An airspeed tube, 4 mm across and 76 long, must stand level and point forward on the nose of a drone that flies at 25 m/s in rain. Design what holds it. Take the rear end of the tube's axis as the datum: there the nose's surface lies 4 mm below the axis, and it rises toward the tail at about 27°. Two hoses, 2.5 mm across and side by side, leave the tube's rear end and go down into the body through a 12 mm hole centred 10 mm behind the datum. The part must cover that hole. The yearly need is 100.

Air loads on so thin a tube are small; what counts is its direction and a smooth way in for the hoses. I make a small blister that grows out of the rising nose, sintered in PA12 because its underside must match a doubly curved surface.

The outside is a body of revolution about the tube's axis. Its radius grows from 3.2 mm at the front to 8 over the hose hole, and the nose's slope swallows its rear end. The underside follows the shell with 0.1 mm for adhesive.

The tube is bonded into a 4.2 mm bore over 16 mm, four times its diameter, which keeps it straight. Behind it the bore widens to 6.4, enough for the two hoses side by side (5.1 mm), and opens downward over the hole in the shell.

CAD program (FreeCAD, mm):

```python
"""Pitot holder. A blister on the nose that holds the tube and covers the two hoses' way in.
Drawn in the aircraft's place, y aft and z up: the rear end of the tube's axis, the brief's datum, is at (0, -596, 398)."""

import math
import FreeCAD as App
import Part
from FreeCAD import Vector

GLUE = 0.1
HULL = [(-688, 2.5, 329, 334, 2), (-686.5, 6, 326, 337, 2), (-682, 12, 321, 342.5, 2), (-674, 19.5, 314, 349.5, 2.05),
        (-660, 31, 306, 359, 2.1), (-600, 68, 287, 392, 2.2), (-500, 116, 265, 440, 2.2), (-350, 157, 241, 494, 2.2),
        (-200, 175, 222, 522, 2.2), (-50, 179, 209, 529, 2.2), (100, 173, 204, 522, 2.2), (250, 156, 205, 501, 2.2),
        (400, 128, 211, 470, 2.2), (550, 100, 221, 437, 2.2), (700, 76, 235, 407, 2.2), (850, 56, 248, 383, 2.2),
        (1000, 42, 259, 364, 2.2), (1150, 33, 268, 351, 2.15), (1300, 28, 274, 340, 2.1), (1465, 26, 277, 329, 2)]
HULL_DRAFT = 1.5
PITOT_Z = 398
PITOT_ROOT = -596
PITOT_D = 4
Y = Vector(0, 1, 0)


def bore(shape, start, way, d, length):
    return shape.cut(Part.makeCylinder(d / 2, length, start, way))


def curve(points):
    spline = Part.BSplineCurve()
    spline.interpolate(Points=points, Parameters=[k / (len(points) - 1) for k in range(len(points))])
    return spline.toShape()


def through(rows, x):
    """The row at x, on smooth curves that never overshoot the given rows."""
    steps = [b[0] - a[0] for a, b in zip(rows, rows[1:])]
    rates = [[(v - u) / h for u, v in zip(a, b)] for a, b, h in zip(rows, rows[1:], steps)]
    k = max([0] + [i for i in range(len(steps)) if rows[i][0] <= x])

    def slope(i):
        if i in (0, len(steps)):
            return rates[max(i - 1, 0)]
        return [2 * p * q / (p + q) if p * q > 0 else 0 for p, q in zip(rates[i - 1], rates[i])]

    t, h = (x - rows[k][0]) / steps[k], steps[k]
    return [(1 + 2 * t) * (1 - t) ** 2 * a + t * (1 - t) ** 2 * h * p + t * t * (3 - 2 * t) * b + t * t * (t - 1) * h * q
            for a, b, p, q in zip(rows[k], rows[k + 1], slope(k), slope(k + 1))]


def stations(rows, step):
    places = [rows[0][0]]
    for a, b in zip(rows, rows[1:]):
        count = math.ceil((b[0] - a[0]) / step)
        places += [a[0] + (b[0] - a[0]) * (k + 1) / count for k in range(count)]
    return places


def spread(a, b, count):
    return [a + (b - a) * k / (count - 1) for k in range(count)]


def flip(v):
    return Vector(-v.x, v.y, v.z)


def oval_point(rows, y, angle, inset=0):
    """On the fuselage, at an angle up from its widest line."""
    _, *sizes, n = through(rows, y)
    before, after = through(rows, y - 0.1)[1:4], through(rows, y + 0.1)[1:4]
    half, z0, z1 = (v - way * inset * min(math.hypot(1, (b - a) / 0.2), 1.5) for v, way, a, b in zip(sizes, (1, -1, 1), before, after))
    mid, lean = (z0 + z1) / 2, math.tan(math.radians(HULL_DRAFT))
    c, s = math.cos(math.radians(angle)), math.sin(math.radians(angle))
    r = (abs(c) ** n + abs(s) ** n) ** (-1 / n)
    return Vector(half * r * c, y, mid + ((z1 - mid if s > 0 else mid - z0) - lean * half * r * c) * r * s)


def oval_side(rows, y, inset=0):
    return [oval_point(rows, y, angle, inset) for angle in spread(-90, 90, 19)]


def oval_body(rows, inset, step):
    places = stations(rows, step)
    places[-1] += 2
    sides = [oval_side(rows, y, inset) for y in places]
    wires = [Part.Wire([curve(side), curve([flip(p) for p in side[::-1]])]) for side in sides]
    return Part.makeLoft(wires, True, False, False, 8)


def hull(inset=0):
    return oval_body(HULL, inset, 55)


points = [Vector(3.2, PITOT_ROOT - 16, PITOT_Z), Vector(6.4, PITOT_ROOT - 6, PITOT_Z),
          Vector(8, PITOT_ROOT + 10, PITOT_Z), Vector(7, PITOT_ROOT + 38, PITOT_Z)]
nose = Part.BSplineCurve()
nose.interpolate(points)
back = Part.makePolygon([points[-1], Vector(0, PITOT_ROOT + 38, PITOT_Z), Vector(0, PITOT_ROOT - 16, PITOT_Z), points[0]])
profile = Part.Face(Part.Wire([nose.toShape()] + back.Edges))

holder = profile.revolve(Vector(0, 0, PITOT_Z), Y, 360)
holder = holder.cut(hull(-GLUE))
holder = bore(holder, Vector(0, PITOT_ROOT - 16, PITOT_Z), Y, PITOT_D + 0.2, 16)
holder = bore(holder, Vector(0, PITOT_ROOT, PITOT_Z), Y, PITOT_D + 2.4, 24)

result = holder.removeSplitter()
Part.show(result)
```
